An autoclave door swings on two upright hinge pins and hangs on them under pressure. This part links a door beam to its pin. In mm from the pin's axis, with the door shut: x toward the door's centre, y toward the vessel.

- The beam is two 10 mm plates of weldable stainless steel, 25 apart, that start at x 30. This part goes between them.
- From x 45 on, the door's disc lies behind, at y 5.5.
- The pin turns in a flanged bronze bush, 18 outside, 26 long with its 1 mm flange. Fork gap: 29, shared with two 1 mm shims.
- The fork's floor is at y 17. The door opens by 100 degrees, away from the vessel, and this part must stop it there against that floor.
- Steam pushes the door with 36.5 kN. The hinges take 263 / 497 of it, 9.7 kN each, and 1.5 times that at the proof test.
- Both pins must line up.
- Two a machine, 800 a year.

The 25 mm between the beam's plates sets the thickness, so I mill the tongue from 25 mm flat bar. It is 304, which welds well to the beam. It need not be hard, because the bronze bush takes the wear. The 18 mm bore is drilled and reamed after welding, through both hinges in line.

The tongue reaches 65 mm into the beam, which gives the welds length, and its rear edge stays 3.5 mm clear of the disc. Its arm is most stressed where the beam begins, 30 mm from the pin. The section there is 26 mm deep: 9,700 × 30 / (25 × 26² / 6) = 103 MPa, or about 155 at proof.

Round the bore the rear is rounded to about 15 mm from the pin, so it turns past the fork's floor with 2 mm to spare. One corner is left standing 21 mm from the pin. It meets the floor when the door has swung 100 degrees, and so the tongue is its own door stop.

CAD program (CadQuery, mm):

```python
"""Hinge tongue."""

from math import asin, cos, degrees, radians, sin
import cadquery as cq

BEAM_GAP = 25
BUSH_D = 18
DOOR_SWING, HEEL_R, FORK_FLOOR = 100, 21, 17


def polar(r, angle):
    return cq.Vector(r * cos(radians(angle)), r * sin(radians(angle)))


heel = polar(HEEL_R, DOOR_SWING + 180 - degrees(asin(FORK_FLOOR / HEEL_R)))

# corners (x, y) or (x, y, radius)
corners = [(heel.x, heel.y), (25, -20), (95, -29, 3), (95, 2, 3), (38, 2, 30), (9, 15, 14), (heel.x, 15, 14.5)]

tongue = (
    cq.Workplane("XY")
    .polyline([c[:2] for c in corners])
    .close()
    .extrude(BEAM_GAP / 2, both=True)
)
for x, y, r in (c for c in corners if len(c) == 3):
    tongue = tongue.edges("|Z").edges(cq.selectors.NearestToPointSelector((x, y, 0))).fillet(r)

bush_hole = cq.Workplane("XY").circle(BUSH_D / 2).extrude(BEAM_GAP, both=True)

result = tongue.cut(bush_hole)
```
